A heating bath with 4.5 litres of liquid, at up to 180 °C, needs a bottom that closes its housing, rests in a sliding tray and also stands level on a bench when the bath is lifted out. Heights count from the lower edge of the housing's jacket, 281 mm inside and 283 mm outside: the tray's rim, 276 to 284 mm across, lies 3 mm below, its highest inner floor 14 mm below, and a 4 mm wide notch in its rear wall runs down to 12 mm below. Three posts tapped M4 end 13 mm above, 92 mm from the centre and 120° apart, one of them to the left; they tie the bath together. A cut-out's reset button, 4 mm across, 58 mm to the left and with its tip 47 mm above, must be reached from below with a rod; live terminals stand 5 mm to the left and right of it. Make 3,000 a year.

The foot sits below a hot pan and live terminals, so it is moulded in flame-retardant PBT with 30% glass.

Its floor is flat and 3 mm thick, 13 mm below the jacket's edge. That clears the tray's floor by 1 mm and stands level on a bench. In the tray, a flange 284 mm across and 3 mm thick carries the weight on the tray's rim, while the body below it, 275 mm across, drops inside. A 3 mm key at the back enters the notch and stops the bath from turning. Above the flange, a spigot 7 mm high centres the jacket.

Three hollow wells, 18 mm across at the floor, rise to the posts. Each ends in a 3 mm wall with a 4.5 mm hole, so the M4 screws pull there and their heads stay far above the bench. A fourth well of the same shape wouldn't guide the rod to the reset button: its hole would hold the rod over only 3 mm, so at the button, 34 mm higher, a 4 mm rod could stray about 5 mm and touch a live terminal. A tube 10 mm across at the floor stands there instead, with a narrow hole through its whole height of 26 mm, which keeps the rod within about 1 mm. The hole tapers from 4.7 mm at the bottom to 4.5 mm at the top, so that it leaves the mould. The rod must be of plastic, and the bath unplugged before it is used.

The part in CadQuery (millimetres):

```python
"""Bath foot, upright. The jacket's lower edge lies at z = 71; x runs to the right and y to the rear."""

from math import cos, radians, sin
import cadquery as cq


def polar(r, angle, about=(0, 0)):
    return about[0] + r * cos(radians(angle)), about[1] + r * sin(radians(angle))


WALL = 3
BATH_R = 142
PAN_T = 1
PAN_FLOOR = 146
SHELL_FOOT = 71
SHELL_R = 141.5
SHELL_T = 1
SLIDE_TOP = 68
FOOT_Z, FOOT_R = 58, 137.5  # the bath's own flat foot nests in its slide
PAN_UNDER = PAN_FLOOR - PAN_T
TIE_L = 60
TIES, TIE_Z = [polar(92, a) for a in (60, 180, 300)], PAN_UNDER - 1 - TIE_L
CUTOUT_AT = (-58, 0)

SPIGOT_R = SHELL_R - SHELL_T - 0.8

inner, wells = FOOT_R - WALL, TIES  # for the tie screws

foot = (
    cq.Workplane("XZ")
    .polyline([
        (0, FOOT_Z), (FOOT_R - 3, FOOT_Z), (FOOT_R - 0.2, FOOT_Z + 3), (FOOT_R, SLIDE_TOP), (BATH_R - 0.1, SLIDE_TOP), (BATH_R, SHELL_FOOT),
        (SPIGOT_R, SHELL_FOOT), (SPIGOT_R - 0.15, SHELL_FOOT + 7), (SPIGOT_R - 1.8, SHELL_FOOT + 7), (SPIGOT_R - 2, SHELL_FOOT),
        (inner + 1, SHELL_FOOT), (inner, SHELL_FOOT - 1), (inner - 0.2, FOOT_Z + WALL + 1), (inner - 1.2, FOOT_Z + WALL), (0, FOOT_Z + WALL),
    ])
    .close()
    .revolve(360, (0, 0, 0), (0, 1, 0))
)

key = (
    cq.Workplane("XY", origin=(0, (FOOT_R + BATH_R) / 2 - 1, SLIDE_TOP))
    .rect(WALL, BATH_R - FOOT_R)
    .extrude(FOOT_Z + 4 - SLIDE_TOP, taper=1)
)

posts = (
    cq.Workplane("XY", origin=(0, 0, FOOT_Z))
    .pushPoints(wells)
    .circle(18 / 2)
    .extrude(TIE_Z - FOOT_Z, taper=1.5)
)

bores = (
    cq.Workplane("XY", origin=(0, 0, FOOT_Z))
    .pushPoints(wells)
    .circle(12.5 / 2)
    .extrude(TIE_Z - WALL - FOOT_Z, taper=1.5)
)

screw_holes = (
    cq.Workplane("XY", origin=(0, 0, TIE_Z - WALL))
    .pushPoints(wells)
    .circle(4.5 / 2)
    .extrude(WALL)
)

# Guides a plastic rod to the cut-out's reset button, clear of the live terminals
reset_tube = (
    cq.Workplane("XY", origin=(*CUTOUT_AT, FOOT_Z))
    .circle(10 / 2)
    .extrude(TIE_Z - FOOT_Z, taper=1.5)
)

reset_hole = (
    cq.Workplane("XY", origin=(*CUTOUT_AT, FOOT_Z))
    .circle(4.7 / 2)
    .extrude(TIE_Z - FOOT_Z, taper=0.25)  # 4.5 across at the top
)

result = foot.union(key).union(posts).union(reset_tube).cut(bores).cut(screw_holes).cut(reset_hole)
```
